- Links the drain port under a pressure vessel to the side port of a valve, and carries the valve.
- Datum: the vessel's spot face, positive away from the vessel.
- Vessel port: G1/4, threaded to −12.9 mm, floor at −15 mm. A loose 7.94 mm insert stands in it up to −5.5 mm, with an O-ring (5.5×1.5 mm) that needs an 8 mm bore.
- Valve port: G1/4, mouth at +8.9 mm, threaded to +19.4 mm, floor at +21.5 mm. A copper ring, 8.2×11.5×1 mm, lies on the floor and must seal.
- A 4 mm locknut sits on the spot face. The valve is aimed by up to half a turn either way, and must not unscrew from this part meanwhile.
- CO2, ethanol and acetone: 83 bar, proof 172 bar.
- 120 a year.

Between vessel and valve there are 8.9 mm, and the locknut takes four of them. That leaves no useful room for outside spanner flats, so the adapter is a threaded tube with a 6 mm hexagon broached right through. The hexagon takes the key and then serves as the drain passage.

The tube is turned from brass bar, 32.5 mm long, and reaches from −12 to +20.5 mm. G1/4 thread covers all but a plain 11.4 mm nose, 2.5 mm long, at each end; the noses clear the unthreaded ends of both ports.

One nose presses on the copper ring. At 20 N·m and friction of 0.15 the pull is about 20/0.002 = 10 kN, against 17.2 × π/4 × 11.4² = 1.8 kN of pressure at proof. This joint stays tight while the looser vessel thread is turned to aim the valve.

The other end has the 8 mm bore, 7 mm deep, with a tapered mouth for the O-ring. Hoop stress there is 17.2 × (5.7² + 4²)/(5.7² − 4²) = 51 MPa.

The model, in OpenSCAD:

```openscad
// Drain adapter. z = 0 is its end in the vessel port, at -12 mm from the spot face; z rises toward the valve.

$fn = 96;
eps = 0.01;

// G1/4 thread, ISO 228
G14_D = 13.16;
G14_PITCH = 1.337;
LEAD_IN = 30;
STUD_NOSE_D = 11.4;
STUD_NOSE_L = 2.5;
INSERT_SEAT_D = 8;
INSERT_SEAT_L = 7;
INSERT_MOUTH = 9;
ADAPTER_L = 32.5;
ADAPTER_KEY = 6;

// The diameter that sets the length of a male thread's chamfer.
function root(d, pitch) = round((d - 1.4 * pitch) * 10) / 10;

function cone_length(d, wide_d, angle = LEAD_IN) = (wide_d - d) / 2 / tan(angle);

STUD_CHAMFER = (G14_D - root(G14_D, G14_PITCH)) / 2;

// Revolves an outline of [diameter, z] about z.
module turned(outline) {
    rotate_extrude()
        polygon([
            [0, outline[0][1]],
            for (p = outline) [p[0] / 2, p[1]],
            [0, outline[len(outline) - 1][1]]
        ]);
}

// The reamed bore, under z = 0, in which one O-ring of a port insert seals.
module insert_seat() {
    turned([
        [INSERT_SEAT_D, -INSERT_SEAT_L],
        [INSERT_SEAT_D, -cone_length(INSERT_SEAT_D, INSERT_MOUTH)],
        [INSERT_MOUTH, 0],
        [INSERT_MOUTH, eps]
    ]);
}

// A G1/4 stud at each end, whose plain nose clears the run-out of a port's thread.
ADAPTER = [
    [STUD_NOSE_D, 0],
    [STUD_NOSE_D, STUD_NOSE_L],
    [G14_D, STUD_NOSE_L + STUD_CHAMFER],
    [G14_D, ADAPTER_L - STUD_NOSE_L - STUD_CHAMFER],
    [STUD_NOSE_D, ADAPTER_L - STUD_NOSE_L],
    [STUD_NOSE_D, ADAPTER_L]
];

// a key tightens it to 20 Nm on a copper ring in the valve's port; a locknut holds the aim
module adapter() {
    difference() {
        turned(ADAPTER);
        rotate([0, 180, 0])
            insert_seat();
        translate([0, 0, -eps])
            cylinder(r = ADAPTER_KEY / 2 / cos(30), h = ADAPTER_L + 2 * eps, $fn = 6);
    }
}

adapter();
```
